A holding brake's coil has to be wound separately and then potted into a steel body; this part carries the winding and insulates it.

- Steel well: 34 mm inside diameter, 52 mm outside, 12.5 mm deep. The part rests on the well's floor, and at least 0.8 mm of resin must cover it below the rim.
- Winding: 1150 turns of 0.212 mm enamelled wire, on 24 V, giving 7.5 W.
- Both wire ends leave outward through a slot in the well's outer wall. The slot reaches 4.5 mm down from the rim.
- It must bear winding tension, and the heat of a motor whose housing reaches 100 °C.
- Flame-retardant material.
- 12,000 pieces a year.

A thin spool at this volume is injection moulded, with two slides forming the winding space. PBT with 30 % glass, flame-retardant, stays stiff at the motor's heat.

Bore and flanges stand 0.1 mm off the steel, so the spool drops into the well. Its length of 11.4 mm leaves 1.1 mm above it for resin.

Walls are 1.1 mm, as every tenth is taken from the copper. The flanges thin to about 1 mm at the rim so that the slides can draw. Filled to 0.4 mm below the rim, the winding space is 9.2 × 7.3 mm. The wire's 40.6 mm² of copper fills 60 % of it, which calls for layer winding.

The flanges have no notches. The lead slot reaches 3.4 mm below the spool's upper end, past the flange, so the wire ends go straight out from the open side.

The model, in build123d:

```python
"""Brake bobbin, drawn upside down: z = 0 is its upper end, toward the well's rim; the end at z = 11.4, where the bore is widest, rests on the well's floor."""

from math import radians, tan
from build123d import *

EDGE = 0.3
DRAFT = 0.6
PIN_DRAFT = 1
WELL_ID = 34
WELL_D = 52
BOBBIN_L = 11.4
BOBBIN_WALL = 1.1
BOBBIN_PLAY = 0.1


def slope(angle):
    return tan(radians(angle))


def section(points, rounds=()):
    """Half section of a round piece, from (radius, z) corners; rounds are (corner's number, radius)."""
    with BuildSketch(Plane.XZ) as sketch:
        with BuildLine():
            Polyline(*points, close=True)
        make_face()
        for corner, radius in rounds:
            fillet(sketch.vertices().sort_by_distance((*points[corner], 0))[0], radius)
    return sketch.sketch


BOBBIN_BORE_R, BOBBIN_RIM_R = WELL_ID / 2 + BOBBIN_PLAY, WELL_D / 2 - BOBBIN_PLAY
BARREL_R = BOBBIN_BORE_R + BOBBIN_WALL

rim = BOBBIN_WALL - (BOBBIN_RIM_R - BARREL_R) * slope(PIN_DRAFT)
with BuildPart() as part:
    revolve(section([
        (BOBBIN_BORE_R, 0), (BOBBIN_RIM_R, 0), (BOBBIN_RIM_R, rim), (BARREL_R, BOBBIN_WALL), (BARREL_R, BOBBIN_L - BOBBIN_WALL),
        (BOBBIN_RIM_R, BOBBIN_L - rim), (BOBBIN_RIM_R, BOBBIN_L), (BOBBIN_BORE_R + BOBBIN_L * slope(DRAFT), BOBBIN_L),
    ], [(3, EDGE), (4, EDGE)]), Axis.Z)

result = part.part
```
